Design the housing that carries one rear wheel of a 2-tonne tractor and its half-shaft. One drawing should serve both sides, 40 pieces a year.

All distances run outward from the gear case's side face, along the axle. The case offers a 125 mm bore, 5 mm deep as far as the shims of the differential's bearing, which the housing must hold in place, and six M12 holes on 196 mm, one of them straight above the axle. Two taper bearings, 60 × 110 × 23.75, bear with the backs of their cups at 35.75 and 375.25. A seal, 90 × 110 × 12, closes the outer end. The shaft between is 70 mm thick. The hub widens at 431, and the wheel's middle is at 467.

The frame stands on the housing at 122, on two feet, one ahead and one behind. Their undersides are 15 mm above the axle's centre; each takes two M16 bolts, 104 mm from the axle and 28 to either side of the 122 line.

A bump puts 20 kN upward on the wheel. Inside is gear oil, outside mud.

The housing is a beam: the wheel pushes up at 467 mm and the frame holds it down at 122. Just outside the feet the moment is at most 20 kN × 300 mm = 6 kN m. The barrel there is about 143 mm outside and 96 mm inside, so it sees 26 MPa, low enough for grey iron.

Sand casting round a core gives the barrel, the flange and two ears for the frame's feet in one piece. The 96 mm core clears the shaft by 13 mm all round, and leaves a 7 mm shoulder for each bearing cup. Only the ends are turned: a spigot for the 125 bore, a 236 × 20 mm flange and the two 110 mm seats. The outer seat runs on to the end and takes the seal as well. The housing stops at 415 mm, 16 short of the widening hub.

The ears are cast 3 mm high and milled to 15 mm above centre, then tapped M16. They are alike ahead and behind, so one casting fits both sides.

The model, in CadQuery:

```python
"""Axle housing. z runs outward along the axle from the tractor's middle, so the gear case's side face is at z = 128; y is up."""

import cadquery as cq

SIDES = (-1, 1)  # the two signs of a mirrored pair
CLEAR = {3: 3.4, 4: 4.5, 5: 5.5, 6: 6.6, 8: 9, 10: 11, 12: 13.5, 14: 15.5, 16: 17.5}  # clearance holes by thread
RUN = 0.06
CUP_SEAT = 0.06
TOWER_Y = 250
TAPER = {"30205": (25, 52, 16.25, 15, 13), "30207": (35, 72, 18.25, 17, 15), "32208": (40, 80, 24.75, 23, 19), "30212": (60, 110, 23.75, 22, 19), "32016": (80, 125, 29, 29, 22)}  # bore, outside, width, cone, cup
CASE_Y = 128
DRAFT = 1.5
SPIGOT = 5
HOUSING_FLANGE, HOUSING_CIRCLE, HOUSING_END, HOUSING_CORE = (236, 20), 196, 543, 96
EAR, EAR_H, EAR_BOLTS = (80, 128, 90), 15, (104, 56)  # from, to, wide; height of its milled top over the axle's centre; bolts, out from the axle and apart
INNER_CONE_Y = 140
OUTER_CONE_Y = 527


def half_section(*corners):
    """The section of a round piece through (diameter, z); a third number chamfers that corner."""
    points = [cq.Vector(c[0] / 2, c[1]) for c in corners]
    cut = []
    for k, (point, corner) in enumerate(zip(points, corners)):
        beside = (points[k - 1], points[(k + 1) % len(points)])
        cut += [point + (other - point).normalized() * corner[2] for other in beside] if len(corner) == 3 else [point]
    return cq.Workplane("XZ").polyline([(p.x, p.y) for p in cut]).close()


HOUSING_D, EAR_STOCK = (150, 134), 3  # at the flange and at the wheel
HOUSING_NECK = CASE_Y + HOUSING_FLANGE[1]
HOUSING_BORE = (INNER_CONE_Y + TAPER["30212"][2], OUTER_CONE_Y - TAPER["30212"][2])


def housing_ears():
    """Both ears as cast, with draft from the parting at y = 0."""
    return (
        cq.Workplane("XZ", origin=(0, 0, TOWER_Y))
        .placeSketch(cq.Sketch().rect(2 * EAR[1], EAR[2]).vertices().fillet(8))
        .extrude(EAR_H + EAR_STOCK, both=True, taper=DRAFT)
    )


seat, spigot = TAPER["30212"][1] - CUP_SEAT, TAPER["32016"][1] - RUN
housing = half_section(
    (0, CASE_Y - SPIGOT), (spigot, CASE_Y - SPIGOT, 0.8), (spigot, CASE_Y), (HOUSING_FLANGE[0], CASE_Y, 1), (HOUSING_FLANGE[0], HOUSING_NECK), (HOUSING_D[0] + 12, HOUSING_NECK),
    (HOUSING_D[0] + 12, HOUSING_NECK + 7), (HOUSING_D[0], HOUSING_NECK + 19), (HOUSING_D[1], HOUSING_END - 60), (HOUSING_D[1], HOUSING_END, 1.5), (0, HOUSING_END),
).revolve(360, (0, 0), (0, 1))
housing = housing.union(housing_ears())
bore = half_section(
    (0, CASE_Y - SPIGOT), (seat + 2, CASE_Y - SPIGOT), (seat, CASE_Y - SPIGOT + 1), (seat, HOUSING_BORE[0]), (HOUSING_CORE, HOUSING_BORE[0]), (HOUSING_CORE, HOUSING_BORE[1]),
    (seat, HOUSING_BORE[1]), (seat, HOUSING_END - 1), (seat + 2, HOUSING_END), (0, HOUSING_END),
).revolve(360, (0, 0), (0, 1))
housing = housing.cut(bore)
for s in SIDES:  # the chassis stands on the ears
    housing = housing.cut(cq.Workplane("XY").box(60, 10, EAR[2] + 10).translate((s * (EAR[0] + 29), EAR_H + 5, TOWER_Y)))
ear_holes = (
    cq.Workplane("XZ", origin=(0, 0, TOWER_Y))
    .rarray(2 * EAR_BOLTS[0], EAR_BOLTS[1], 2, 2)
    .circle(16 / 2)
    .extrude(25, both=True)
)
flange_holes = (
    cq.Workplane("XY", origin=(0, 0, CASE_Y))
    .polarArray(HOUSING_CIRCLE / 2, 30, 360, 6)
    .circle(CLEAR[12] / 2)
    .extrude(HOUSING_FLANGE[1])
)
housing = housing.cut(ear_holes).cut(flange_holes)

result = housing
```
